Close the front end of a drone's boom. The boom is an aluminium tube, 50 mm outside with a 1 mm wall, and it points into the airflow ahead of a lift motor.
- The outside must run on smoothly from the tube.
- It stays on for the life of the boom and takes knocks in handling and transport.
- It carries no flight load except the air's pressure.
- It should weigh little, since it sits at the far end of a long overhang whose vibration matters.
- Dust and sun.
- Each aircraft has two booms, which makes 120 a year.

Low drag and low mass settle this one. The outside is half an ellipse, 25 mm in radius and 32 mm long, which meets the tube without a step or an angle. A hemisphere would be 7 mm shorter but blunter.

It is hollow, with a 2.5 mm wall: enough for knocks, and light at the end of the overhang. Behind the tube's end a plug runs 14 mm into the bore. At 47.7 mm across in a 48 mm bore it leaves 0.15 mm all round for glue, and a small taper at its end helps it in. Bonding suits a part that never comes off, and it needs no holes in the tube.

Sintered PA12 is tough and needs no mould for 120 a year. Years of sun would make it brittle, so the outside is painted white; the plug stays bare for the glue. The cavity is open at the plug's full 45 mm bore, so the powder falls out.

CAD program (CadQuery, mm):

```python
"""Boom nose. y = 0 is the tube's end."""

import cadquery as cq

BOND = 0.15
TUBE_WALL = 1
BOOM_D = 50
BOOM_YS = (-480, 770)
BOOM_NOSE = -512
BOOM_R = BOOM_D / 2

length, plug, wall = BOOM_YS[0] - BOOM_NOSE, BOOM_R - TUBE_WALL - BOND, 2.5
profile = (
    cq.Sketch()
    .ellipse(BOOM_R, length)
    .ellipse(BOOM_R - wall, length - wall, mode="s")
    .push([(BOOM_D / 2, -BOOM_D / 2)])
    .rect(BOOM_D, BOOM_D, mode="i")
    .reset()
    .polygon(
        [
            (BOOM_R - wall, 0),
            (plug, 0),
            (plug, 13.5),
            (plug - 0.5, 14),
            (BOOM_R - wall, 14),
            (BOOM_R - wall, 0),
        ]
    )
    .clean()
)

result = cq.Workplane("XY").placeSketch(profile).revolve(360, (0, 0, 0), (0, 1, 0))
```
